- Tilting housing for a camera, two lamps and the tilt motor, used under water. 12 a year.
- Origin on the tilt axis, which is z; the camera looks along x.
- Fork arms: inner faces at z = ±30. The hub below is 48 mm from the axis, and the head swings 280° past it.
- A round lid closes each side, 3 mm thick, with a 53.95 mm spigot that reaches in to z = ±19.
- Camera: 22 mm diameter, 22 long. Lamps: 9 mm diameter, 12 long, at y = ±19.5.
- A clear guard disc, 50 mm across and 3 thick, covers the front and seals round the lens.
- Tilt motor: shaft 17 mm from the tilt axis, on the -x side, two M1.6 threads 9 mm apart. Its pinion runs from z = 13.5 to 18.
- Lead for camera, lamps and motor: a loose coil that winds and unwinds as the head tilts. A clip holds its end to the head, by one M2.5 screw at x = 4, y = -15.5 that enters from the -z side.

Everything has to swing inside 48 mm, so the head is a ball of 45 mm radius, cut flat at z = ±26.5 for the lids. The front is flat at x = 37. With the guard on it, the disc's edge swings at √(40² + 25²) = 47.2 mm and just passes the hub.

It is turned from a 6061 slug and bored 54 mm from both sides. Between the bores stays a 4 mm web, from z = 8 to 12, that carries the motor. The camera's bore reaches z = 11, so the web still closes over it by 1 mm. The motor's screw heads sit in a recess 1.5 mm deep, below the pinion.

Face and holes are then milled. A shallow ring round the lens holds the guard's O-ring, and each lid gets four M2.5 threads.

The model, in CadQuery:

```python
"""Camera head. It looks along x and tilts about z."""

import math
import cadquery as cq

PITCH = {1.6: 0.35, 2.5: 0.45, 3: 0.5, 4: 0.7, 5: 0.8, 6: 1, 8: 1.25, 10: 1.5}
CLEAR = {1.6: 1.8, 2.5: 2.9, 3: 3.4, 4: 4.5, 5: 5.5, 6: 6.6, 8: 9, 10: 11}
GROOVE_W = 2
GROOVE_DEEP = 1.15
LEAD_IN = 0.5
HEAD_R = 45
HEAD_HALF = 26.5
HEAD_BORE = 54
HEAD_FLAT = 37
HEAD_WEB = (8, 12)
LID_PCD = 61.2
TILT_RECESS_D, TILT_RECESS_Z = 14, 10.5  # the web closes over the camera's bore; the tilt motor's screws are sunk in it
LENS_D = 22
LENS_L = 22
LED_D = 9
LED_L = 12
LED_Y = 19.5
GUARD_PCD = 35
TILT_M = 0.5
TILT_GEAR = 48
TILT_PINION = 20
TILT_APART = TILT_M * (TILT_GEAR + TILT_PINION) / 2
COIL_X = 1.5
COIL_R = 10
CLIP_REACH = 5.5


def polar(r, degrees):
    return r * math.cos(math.radians(degrees)), r * math.sin(math.radians(degrees))


def circle_of(pcd, count, start=45):
    return [polar(pcd / 2, start + 360 * k / count) for k in range(count)]


def tapped(body, face, spots, m, grip):
    """Blind threads for screws that enter by grip."""
    thread = round(grip + 1.5 * PITCH[m] + 0.1, 1)
    depth = round(thread + 1.5 * PITCH[m] + 0.15, 1)
    return (
        body.copyWorkplane(face)
        .pushPoints(spots).hole(m - PITCH[m], depth)
        .pushPoints(spots).hole(m, thread)
    )


HEAD_RIM = math.sqrt(HEAD_R**2 - HEAD_HALF**2)
LID_SCREWS = circle_of(LID_PCD, 4)
TILT_MOTOR_SCREWS = [(-TILT_APART, s * 4.5) for s in (-1, 1)]
GUARD_SCREWS, CLIP_SCREW = circle_of(GUARD_PCD, 4), (COIL_X + 2.5, -COIL_R - CLIP_REACH)
LEDS = [(s * LED_Y, 0) for s in (-1, 1)]

top = cq.Workplane("XY", origin=(0, 0, HEAD_HALF))
bottom = cq.Workplane("YX", origin=(0, 0, -HEAD_HALF))
web = cq.Workplane("XY", origin=(0, 0, HEAD_WEB[1]))
recess = cq.Workplane("XY", origin=(0, 0, TILT_RECESS_Z))
front = cq.Workplane("YZ", origin=(HEAD_FLAT, 0, 0))
groove = cq.Workplane("YZ", origin=(HEAD_FLAT - GROOVE_DEEP, 0, 0))

head = (
    cq.Workplane("XZ")
    .moveTo(HEAD_RIM, -HEAD_HALF)
    .threePointArc((HEAD_R, 0), (HEAD_RIM, HEAD_HALF))
    .lineTo(HEAD_BORE / 2 + 0.8, HEAD_HALF)
    .lineTo(HEAD_BORE / 2, HEAD_HALF - 0.8)
    .lineTo(HEAD_BORE / 2, HEAD_WEB[1])
    .lineTo(7, HEAD_WEB[1])
    .lineTo(7, HEAD_WEB[0])
    .lineTo(HEAD_BORE / 2, HEAD_WEB[0])
    .lineTo(HEAD_BORE / 2, -HEAD_HALF + 0.8)
    .lineTo(HEAD_BORE / 2 + 0.8, -HEAD_HALF)
    .close()
    .revolve(360, (0, 0, 0), (0, 1, 0))
)
head = head.cut(front.rect(2 * HEAD_R, 2 * HEAD_R).extrude(HEAD_R + 1 - HEAD_FLAT))

head = tapped(head, top, LID_SCREWS, 2.5, 5)
head = tapped(head, bottom, LID_SCREWS, 2.5, 5)

head = (
    head.copyWorkplane(web)
    .pushPoints([(-TILT_APART, 0)])
    .cboreHole(4.1, TILT_RECESS_D, HEAD_WEB[1] - TILT_RECESS_Z, HEAD_WEB[1] - HEAD_WEB[0])
    .pushPoints([CLIP_SCREW])
    .hole(2.5, HEAD_WEB[1] - HEAD_WEB[0])
    .copyWorkplane(recess)
    .pushPoints(TILT_MOTOR_SCREWS)
    .hole(CLEAR[1.6], TILT_RECESS_Z - HEAD_WEB[0])
)

head = (
    head.copyWorkplane(front)
    .pushPoints([(0, 0)])
    .hole(LENS_D + 2 * GROOVE_W, GROOVE_DEEP)  # the guard's O-ring lies here
    .copyWorkplane(groove)
    .pushPoints([(0, 0)])
    .cskHole(LENS_D, LENS_D + 2 * 0.4, 90, LENS_L - GROOVE_DEEP)
    .copyWorkplane(front)
    .pushPoints(LEDS)
    .cskHole(LED_D, LED_D + 2 * LEAD_IN, 90, LED_L)
    .pushPoints(LEDS)
    .hole(4, 21)
)
head = tapped(head, front, GUARD_SCREWS, 2.5, 5)

result = head
```
